Job: carry the turning of an upright shaft to a wheel's gear that leans away from it. Take the middle of the mesh as zero, with lengths along the pinion's own axis.

The wheel's gear has module 2, 29 teeth and a 13° helix, and is 12 mm wide. The axes are 51.8 mm apart and cross at 13°. A fixed cast-iron sleeve with a 16 mm bore, from 6.3 to 68, is the only bearing. The shaft is a 10 mm hexagon that plugs in from the sleeve's far end and must pull out again for service; its tip comes to 56. The pinion mustn't drop out of the sleeve when the shaft is away.

Worst torque 10 N m at 28 rpm, packed in grease. Four a machine, 1,200 a year.

The gear's pitch radius is 29 / cos 13° = 29.8 mm, which leaves 22 mm for the pinion: 22 straight teeth of module 2. The gear's helix takes up the crossing angle, so the pinion can be a plain spur, 12 mm wide. Crossed axes touch at a point and not along a line, so the teeth are case-hardened, though the force is only 10 / 0.022 = 455 N.

Teeth and journal are one piece. The journal is ground to 15.95 mm, for 0.05 mm of play in the sleeve, and is 62 mm long. A groove just beyond the sleeve's end, at 68.1, takes a retaining ring; the toothed head stops it the other way.

The far end, at 71, has a hexagon socket 10.1 across flats and 15 mm deep. Its corners measure 11.7 mm, which leaves 1.8 mm of wall under the ring's groove. A drilled pilot goes 3 mm deeper, so the broach's chips have room, and its countersunk mouth guides the shaft in.

The part in CadQuery (millimetres):

```python
"""Wheel pinion."""

import math
import cadquery as cq


def polar(r, angle):
    return r * math.cos(math.radians(angle)), r * math.sin(math.radians(angle))


HEX_AF, HEX_PLAY, HEX_DEEP, LEAD_IN = 10, 0.1, 15, 1.3  # hexagon shafts and their sockets
SPIGOT_LONG = 22
MODULE, TEETH = 2, 22
SHOULDER = 46
PINION_Z = (-6, 6)
NECK_END = SHOULDER + SPIGOT_LONG
PINION_END = NECK_END + 3
SHAFT_R, GROOVE_R, EDGE = 15.95 / 2, 15.2 / 2, 0.5
PILOT_R, PILOT_DEEP = (HEX_AF + 0.2) / 2, HEX_DEEP + 3
BACKLASH = round(0.06 + 0.04 * MODULE, 2)


def gear_outline(m, count):
    """Involute teeth of 20 degrees, the first on +X."""
    r = m * count / 2
    angle = math.radians(20)
    base, root = r * math.cos(angle), r - 1.25 * m

    def half(radius):
        roll = math.acos(min(base / radius, 1))
        return math.degrees(math.pi / 2 / count - BACKLASH / 2 / r + math.tan(angle) - angle - math.tan(roll) + roll)

    low, tip, step = max(base, root + 0.3 * m), r + m, 360 / count
    middle = (low + tip) / 2
    wire = cq.Workplane("XY", origin=(0, 0, PINION_Z[0])).moveTo(*polar(low, -half(low)))
    for k in range(count):
        a = k * step
        wire = (
            wire.threePointArc(polar(middle, a - half(middle)), polar(tip, a - half(tip)))
            .lineTo(*polar(tip, a + half(tip)))
            .threePointArc(polar(middle, a + half(middle)), polar(low, a + half(low)))
            .threePointArc(polar(root, a + step / 2), polar(low, a + step - half(low)))
        )
    return wire.close()


shaft = (
    cq.Workplane("XZ")
    .polyline([
        (0, PINION_Z[1]),
        (SHAFT_R, PINION_Z[1]),
        (SHAFT_R, NECK_END + 0.1),
        (GROOVE_R, NECK_END + 0.1),
        (GROOVE_R, NECK_END + 1.2),
        (SHAFT_R, NECK_END + 1.2),
        (SHAFT_R, PINION_END - EDGE),
        (SHAFT_R - EDGE, PINION_END),
        (0, PINION_END),
    ])
    .close()
    .revolve(360, (0, 0), (0, 1))
)

# the pilot hole as its tools leave it, with a lead-in and a drill point
pilot = (
    cq.Workplane("XZ")
    .polyline([
        (0, PINION_END),
        (PILOT_R + LEAD_IN, PINION_END),
        (PILOT_R, PINION_END - LEAD_IN),
        (PILOT_R, PINION_END - PILOT_DEEP),
        (0, PINION_END - PILOT_DEEP - PILOT_R / math.tan(math.radians(70))),
    ])
    .close()
    .revolve(360, (0, 0), (0, 1))
)

socket = (
    cq.Workplane("XY", origin=(0, 0, PINION_END - HEX_DEEP))
    .polygon(6, (HEX_AF + HEX_PLAY) / math.cos(math.radians(30)))
    .extrude(HEX_DEEP)
)

pinion = (
    gear_outline(MODULE, TEETH)
    .extrude(PINION_Z[1] - PINION_Z[0])
    .union(shaft)
    .cut(pilot)
    .cut(socket)
)

result = pinion
```
